- Job: link between shoulder and elbow of a 120 kg robot; 300 a year, indoors.
- Datum: shoulder axis (Y); X runs to the elbow, Z square to both.
- Shoulder reducer: output face at Y 12, 250 mm pilot, twelve M16 and, toward +X, a 10 mm dowel on a 200 circle. Its 325 mm case turns close by, up to Y 90.
- Elbow reducer: the same faces at X 1,150, output at Y -148, case up to Y -70.
- Balancer pin: 50 mm shank at X 740, shoulder at Y -160, 24 kN.
- Pin plate: 136 mm disc on the pin's axis, seated from +Y at Y -70; one M12 draws the pin home.
- Hub cover: 296 mm disc on the shoulder axis, seated from -Y at Y -84, six M6 on a 280 circle.
- Harness rail: two M12 posts at X 850 and 930, Z 30, seated at Y -214.
- Shoulder stops strike along X, at X 20, Z 246 and at X 80, Z -246, both at Y -8: 46 kN at peak torque, 117 kN in a crash.
- Elbow stops: two 64 mm square buffers, 49 kN on a 232 mm lever and 53 kN on 215. They strike at X 923, Y -118, Z -149 and at X 964, Y -36, Z 108.
- Bending: 9.1 kN m at rest, up to 17 at the drive's peak.

The two output faces lie 160 mm apart along Y, so the arm has to crank sideways between its hubs. A hollow ductile iron casting does that in one piece, with its stop dogs, lug and post cast on. It is poured on edge round one long core, with short ones at the hubs and the pin. Small outside cores shape the undersides of the post, the lug at X 208 and the two rail bosses, which would otherwise lock in the sand.

The box section has 16 mm walls. At its slimmest the modulus is about 600,000 mm³, so even 17 kN m make less than 30 MPa. Two 80 mm core openings lie on the neutral line, where they cost little.

Webs 35 mm thick back both reducer faces, and the M16 screws enter from the outside. Skirts with 332 mm bores surround the 325 mm cases with 3.5 mm to spare.

The shoulder dogs are about 59 x 88 mm at the root. In a crash the worse one sees 117 kN x 71 mm / 51,000 mm³, about 160 MPa. The balancer pin has a 90 mm boss, which widens round a pocket for its plate at the +Y wall. Milling is from both sides; the eyebolt's seat and thread and the two gauge holes are cut from the edges.

The M16 eyebolt seats on a 40 mm spot face at Z 133, with the thread 29 mm deep from there. The cast face round it slopes by 2.7 degrees, which alone would leave the 35 mm collar over 1.5 mm open on one side. The spot face lies about 2 mm under the skin at its low side and 4 mm at its high side, so it cleans up on a slightly low casting too.

The part in CadQuery (millimetres):

```python
"""Lower arm."""

import math
import cadquery as cq

ARM_LENGTH = 1150
RANGE = {"J1": (-180, 180), "J2": (-60, 76), "J3": (-86, 90), "J4": (-360, 360), "J5": (-125, 125), "J6": (-360, 360)}
STOCK = 4  # machining allowance on castings; where a cut face runs out into their skin, the edge is broken by hand before painting
DRAFT = 1.5
LEAD_IN = 0.8  # chamfer at the mouth of a milled seat
DOWEL_D, SMALL_DOWEL_D = 10, 6  # ISO 2338
DOWEL_PLAY, DOWEL_FLOAT = 0.03, 1  # a dowel's room in a slot: across it, and each way along it
PITCH = {3: 0.5, 4: 0.7, 5: 0.8, 6: 1, 8: 1.25, 10: 1.5, 12: 1.75, 16: 2, 20: 2.5}
CLEARANCE = {3: 3.4, 4: 4.5, 5: 5.5, 6: 6.6, 8: 9, 10: 11, 12: 13.5, 16: 17.5, 20: 22}  # ISO 273
DRILL_POINT = 118


def ring(d, count, first=0):
    angles = [math.radians(first + 360 * k / count) for k in range(count)]
    return [(d / 2 * math.cos(a), d / 2 * math.sin(a)) for a in angles]


def face(way, x=0, y=0, z=0):
    """The plane through a point that looks along "+X", "-Y" and so on."""
    normal = tuple(int(way[0] + "1") * (way[1] == axis) for axis in "XYZ")
    return cq.Plane((x, y, z), (0, 1, 0) if way[1] == "X" else (1, 0, 0), normal)


def side(y):
    """The plane at y in which a side view (X, Z) is drawn."""
    return face("-Y", y=y)


CENTRE = [(0, 0)]

MAIN_RV = {"carrier_d": 250, "height": 78, "carrier_at": ring(200, 12, 15), "carrier_m": 16, "dowel": (100, 0)}
J2_FACE = 90
PIN_FACE = -160  # the balancer pin's shoulder bears here
ARM_ROWS = [  # x, y0, y1, half height
    (-190, -95, 74, 190), (30, -95, 74, 188), (200, -95, 78, 154), (450, -104, 72, 136), (620, -120, 28, 130),
    (740, -146, -20, 132), (850, -186, -74, 136), (960, -212, -86, 146), (1120, -216, -90, 176), (1328, -216, -90, 178)]
ARM_WALL = 16
ARM_ROOM = (116, 1030)
CORE_HOLES, CORE_HOLE_D = (300, 540), 80
J3_FACE = -70
ARM_WEB = 35
SKIRT_BORE = 332
ARM_LUGS = ((208, 126), (925, -149))  # the lug by which J2 is sighted, and the one that meets the J3 stop
ARM_EYE = (450, -16, 133)  # seat and thread for an eyebolt, under the sloping skin
PIN_ALONG = 740
PIN_PLATE_D = 136
PIN_PLATE_Y = -70
HUB_COVER_D, HUB_COVER_Y, HUB_COVER_SCREWS = 296, -84, ring(280, 6)
RAIL_POSTS, RAIL_POST_Y = [(850, 30), (930, 30)], -214
PIN_SHANK_D = 50
OVERRUN = 2  # degrees from the end of a range to its stop
BUFFER_W = 64
DOG_LEVER, DOG_T, DOG_W, DOG_Y, DOG_FACES = 246, 56, 90, -8, (20, 80)  # the two dogs on the lower arm's hub
HORN_ANGLE, HORN_LEVER, HORN_Y, ARM_POST_T = 148, 215, -36, 50  # where a post of the lower arm meets the upper buffer


def section(x, y0, y1, half, slope, n=5):
    """The outline across X at x: y0 to y1 wide at mid-height, half high each way. n: 2 an ellipse, 3 full, 6 nearly square. Both halves lean in from the middle by slope, the draft."""
    y, wide, edges = (y0 + y1) / 2, (y1 - y0) / 2, []
    lean = min(slope * half, 0.6 * wide)
    for high in (half, -half):
        turns = [k * math.pi / 400 for k in range(401)]
        rise = [abs(math.sin(t)) ** (2 / n) if 0 < k < 400 else 0 for k, t in enumerate(turns)]
        fine = [
            cq.Vector(x, y + (wide - lean * r) * math.copysign(abs(math.cos(t)) ** (2 / n), math.cos(t)), high * r)
            for t, r in zip(turns, rise)
        ]
        run = [0]
        for a, b in zip(fine, fine[1:]):
            run.append(run[-1] + (b - a).Length)
        points = [fine[0]]
        for k in range(1, 12):
            s = run[-1] * k / 12
            i = sum(r <= s for r in run) - 1
            points.append(fine[i] + (fine[i + 1] - fine[i]) * ((s - run[i]) / (run[i + 1] - run[i])))
        points.append(fine[-1])
        ways = [cq.Vector(0, -lean, way * high).normalized() * (run[-1] / 12) for way in (1, -1)]
        edges.append(cq.Edge.makeSpline(points, tangents=ways, parameters=list(range(13)), scale=False))
    return cq.Wire.assembleEdges(edges)


def rounded(row, depth):
    """Rows that close an end over depth, as a barrel about Y."""
    x, y0, y1, half = row
    steps = (0.12, 0.2, 0.3, 0.4, 0.5, 0.6, 0.7, 0.8, 0.87, 0.93, 0.97, 0.99, 1)
    return [(x + depth * (1 - math.sqrt(1 - f * f)), y0, y1, half * f) for f in steps]


def inside(rows, wall, past=1):
    """Rows of the room within a wall, which runs past the open ends."""
    out, last = [], len(rows) - 1
    for k, (x, y0, y1, half) in enumerate(rows):
        a, b = rows[max(k - 1, 0)], rows[min(k + 1, last)]
        t0, t1, t2 = [wall * math.hypot(1, (v - u) / (b[0] - a[0])) for u, v in zip(a[1:], b[1:])]
        out.append((x + past * ((k == last) - (k == 0)), y0 + t0, y1 - t1, half - t2))
    return out


def even(rows):
    """Rows at even steps, on curves that pass through the given ones and never overshoot them: a loft through uneven sections bulges."""
    steps = [math.hypot(b[0] - a[0], max(abs(v - u) for u, v in zip(a[1:], b[1:]))) for a, b in zip(rows, rows[1:])]
    rates = [[(v - u) / h for u, v in zip(a, b)] for a, b, h in zip(rows, rows[1:], steps)]
    slopes = [
        rates[0],
        *([2 * p * q / (p + q) if p * q > 0 else 0 for p, q in zip(a, b)] for a, b in zip(rates, rates[1:])),
        rates[-1],
    ]
    out, count = [], min(max(round(sum(steps) / 15), 20), 40)
    for i in range(count):
        s, k = i * sum(steps) / (count - 1), 0
        while k < len(steps) - 1 and s > steps[k]:
            s, k = s - steps[k], k + 1
        t, h = s / steps[k], steps[k]
        out.append([
            (1 + 2 * t) * (1 - t) ** 2 * a + t * (1 - t) ** 2 * h * p + t * t * (3 - 2 * t) * b + t * t * (t - 1) * h * q
            for a, b, p, q in zip(rows[k], rows[k + 1], slopes[k], slopes[k + 1])
        ])
    return out


def body(rows, draft=2):
    """A smooth solid along X through rows (x, y0, y1, half height)."""
    rows = even(rows)
    sections = []
    for k, row in enumerate(rows):
        a, b = rows[max(k - 1, 0)], rows[min(k + 1, len(rows) - 1)]
        steep = min(math.hypot(1, max(abs(b[1] - a[1]), abs(b[2] - a[2])) / (b[0] - a[0])), 4)
        sections.append(section(*row, math.tan(math.radians(draft)) * steep))
    return cq.Workplane(obj=cq.Solid.makeLoft(sections))


def turned(outline, on):
    """Revolves (diameter, height) points about the plane's normal; a third number rounds that corner."""
    points = [(p[0] / 2, p[1]) for p in outline]
    profile = cq.Sketch().polygon([*points, points[0]])
    for d, z, *radius in outline:
        if radius:
            corner = cq.selectors.NearestToPointSelector((d / 2, z, 0))
            profile = profile.vertices(corner).fillet(radius[0]).reset()
    upright = cq.Plane(on.origin, on.xDir, on.yDir * -1)
    return cq.Workplane(upright).placeSketch(profile).revolve(360, (0, 0, 0), (0, 1, 0))


def disc(d, low, high, on, at=CENTRE):
    return cq.Workplane(on).workplane(offset=low).pushPoints(at).circle(d / 2).extrude(high - low)


def block(length, width, radius, low, high, on, taper=0, edge=0):
    """A block with draft and a rounded far edge if asked."""
    outline = cq.Sketch().rect(length, width)
    if radius:
        outline = outline.vertices().fillet(radius).reset()
    lump = cq.Workplane(on).workplane(offset=low).placeSketch(outline).extrude(high - low, taper=taper)
    if edge:
        lump = lump.faces(cq.selectors.DirectionMinMaxSelector(on.zDir)).edges().fillet(edge)
    return lump


def seat(on, d, height, mouth=None):
    """A milled round: its floor, how high it is cleared, and how high a fit's mouth lies."""
    wall = [(d, height)]
    if mouth:
        wall = [(d, mouth - LEAD_IN), (d + 2 * LEAD_IN + 0.2, mouth + 0.1)]
    return turned([(0, 0), (d, 0), *wall, (0, wall[-1][1])], on)


def drilled(on, at, *steps):
    """Holes in steps of (diameter, depth), widest first."""
    outline, top = [(0, 0)], 0
    for d, low in steps:
        outline += [(d, -top), (d, -low)]
        top = low
    outline.append((0, -top - d / 2 / math.tan(math.radians(DRILL_POINT / 2))))
    drill = turned(outline, cq.Plane.XY()).val()
    return cq.Workplane(on).pushPoints(at).eachpoint(lambda loc: drill.moved(loc), True)


def tapped(on, at, m, thread):
    pitch = PITCH[m]
    return drilled(on, at, (m, thread), (round(m - pitch + 0.01, 1), thread + 3 * pitch))


def cleared(on, at, m, depth):
    return drilled(on, at, (CLEARANCE[m], depth + 1))


def dowel_slot(on, spot, depth):
    """It points at the pilot that centres the piece, so its own dowel only clocks it and their distance needn't be close."""
    d = DOWEL_D + DOWEL_PLAY
    return cq.Workplane(on).pushPoints([spot]).slot2D(2 * DOWEL_FLOAT + d, d).extrude(-depth)


def gauge_hole(on, depth=9):
    """An axis is at zero when a two-pin gauge drops into this hole and into its fellow on the next link."""
    return drilled(on, CENTRE, (SMALL_DOWEL_D, depth))


ARM_HUBS = {"J2": (0, J2_FACE, 360), "J3": (ARM_LENGTH, J3_FACE, 350)}  # place, reducer flange, skirt


def elbow_frame(j3):
    return cq.Location((ARM_LENGTH, 0, 0), (0, 1, 0), 90 - j3)


def lower_arm_skin():
    skin = body([*rounded(ARM_ROWS[0], 190), *ARM_ROWS[1:-1], *rounded(ARM_ROWS[-1], -178)[::-1]])
    for x, y, skirt in ARM_HUBS.values():
        skin = skin.union(disc(skirt, y - 76, y - 4 + STOCK, face("+Y", x)))
    skin = skin.union(turned([(0, 100), (124, 100), (96, STOCK - PIN_FACE), (0, STOCK - PIN_FACE)], face("-Y", PIN_ALONG)))
    for x, z in RAIL_POSTS:
        skin = skin.union(turned([(0, 165), (58, 165), (40, STOCK - RAIL_POST_Y), (0, STOCK - RAIL_POST_Y)], face("-Y", x, 0, z)))
    skin = skin.union(block(64, 44, 20, 40, J2_FACE - 6, face("+Y", ARM_LUGS[0][0], 0, ARM_LUGS[0][1]), edge=4))
    skin = skin.union(block(56, 66, 10, 100, -ARM_LUGS[1][1], face("-Z", ARM_LUGS[1][0], -128), taper=3, edge=4))
    for way, x in zip(("+Z", "-Z"), DOG_FACES):
        dog = block(DOG_T + 5, DOG_W, 0, 150, DOG_LEVER + 30, face(way, x + DOG_T / 2, DOG_Y), taper=DRAFT)
        skin = skin.union(dog.edges().fillet(5))

    horn = cq.Location((0, 0, 0), (0, 1, 0), -HORN_ANGLE) * cq.Location((HORN_LEVER, HORN_Y, 0))
    struck, half = elbow_frame(RANGE["J3"][1] + OVERRUN) * horn, BUFFER_W / 2 - 2
    outline = (
        cq.Sketch()
        .polygon([(-half, 0), (half, 0), (half, ARM_POST_T), (12 - half, ARM_POST_T), (-half, 0)])
        .vertices()
        .fillet(4)
        .reset()
    )
    post = (
        cq.Workplane(cq.Plane(struck * side(-100).location))
        .placeSketch(outline)
        .extrude(-(100 + half))
        .faces(">Y")
        .edges()
        .fillet(3)
    )
    return skin.union(post)


def lower_arm_rooms():
    first, last = ARM_ROOM
    pin = face("+Y", PIN_ALONG)
    rooms = (
        body(inside(ARM_ROWS[1:-1], ARM_WALL))
        .intersect(block(600, 600, 0, first, last, face("+X")))
        .cut(disc(SKIRT_BORE + 2 * ARM_WALL - 6, -240, 100, face("+Y"), [(0, 0), (ARM_LENGTH, 0)]))
        .cut(turned([(0, -220), (90, -220), (90, PIN_PLATE_Y - ARM_WALL, 8), (170, PIN_PLATE_Y - ARM_WALL, 12), (170, 80), (0, 80)], pin))
        .cut(disc(44, -44, 0, face("+Z", *ARM_EYE)))
        .union(disc(CORE_HOLE_D, 40, 140, side(0), [(x, 0) for x in CORE_HOLES]))
        .union(turned([(0, PIN_FACE - 15), (42, PIN_FACE - 15), (42, PIN_PLATE_Y + STOCK), (PIN_PLATE_D + 6, PIN_PLATE_Y + STOCK), (PIN_PLATE_D + 10, 40), (0, 40)], pin))
    )
    for x, y, _ in ARM_HUBS.values():
        hub = face("+Y", x)
        low, pilot = y - MAIN_RV["height"], MAIN_RV["carrier_d"] - 2 * STOCK
        rooms = rooms.union(turned([(0, low + STOCK), (pilot, low + STOCK), (pilot, low + 8 + STOCK), (296, low + 8 + STOCK), (SKIRT_BORE, low + 30, 8), (SKIRT_BORE, y + 12), (0, y + 12)], hub))
        floor = low - ARM_WEB - STOCK
        mouth = [(288, floor - 85)] if x else [(312, floor - 31, 10), (262, floor - 35, 3), (266, floor - 85)]
        rooms = rooms.union(turned([(0, floor), (284 if x else 312, floor, 10), *mouth, (0, floor - 85)], hub))
    return rooms


def hub_cuts(name, x, y):
    low = y - MAIN_RV["height"]
    floor = face("+Y", x, low)
    return {
        f"{name} skirt": seat(face("+Y", x, y - 4), 364, STOCK + 1),
        f"{name} land": seat(face("+Y", x, low + 8), 290, STOCK + 1),
        f"{name} pilot": seat(floor, MAIN_RV["carrier_d"], 8, 8),
        f"{name} dowel slot": dowel_slot(floor, MAIN_RV["dowel"], 14),
        f"{name} screws": cleared(floor, MAIN_RV["carrier_at"], MAIN_RV["carrier_m"], ARM_WEB + STOCK),
        f"{name} bolt face": seat(face("-Y", x, low - ARM_WEB), 236, STOCK + 1),
    }


LOWER_ARM_CUTS = {
    **hub_cuts("J2", *ARM_HUBS["J2"][:2]),
    **hub_cuts("J3", *ARM_HUBS["J3"][:2]),
    "pin plate seat": seat(face("+Y", PIN_ALONG, PIN_PLATE_Y), PIN_PLATE_D + 2, STOCK + 1),
    "cover ledge": seat(side(HUB_COVER_Y), HUB_COVER_D + 2, 13),
    "cover screws": tapped(side(HUB_COVER_Y), HUB_COVER_SCREWS, 6, 14),
    "pin face": seat(face("-Y", PIN_ALONG, PIN_FACE), 110, 8),
    "pin bore": seat(face("-Y", PIN_ALONG, PIN_PLATE_Y + 2), PIN_SHANK_D, 92, 92),
    **{f"post face {k}": seat(face("-Y", x, RAIL_POST_Y, z), 48, STOCK + 1) for k, (x, z) in enumerate(RAIL_POSTS, 1)},
    "post screws": tapped(side(RAIL_POST_Y), RAIL_POSTS, 12, 60),
    "eyebolt seat": seat(face("+Z", *ARM_EYE), 40, STOCK + 1),
    "eyebolt thread": tapped(face("+Z", *ARM_EYE), CENTRE, 16, 29),
    "J2 gauge": gauge_hole(face("-Z", 0, J2_FACE - 12, -ARM_HUBS["J2"][2] / 2)),
    "J3 gauge": gauge_hole(face("+Z", ARM_LENGTH, -165, 179), 11),
}


def make_lower_arm():
    """The link as poured, less its cores, then machined."""
    piece = lower_arm_skin().cut(lower_arm_rooms())
    for cut in LOWER_ARM_CUTS.values():
        piece = piece.cut(cut)
    return piece


result = make_lower_arm()
```
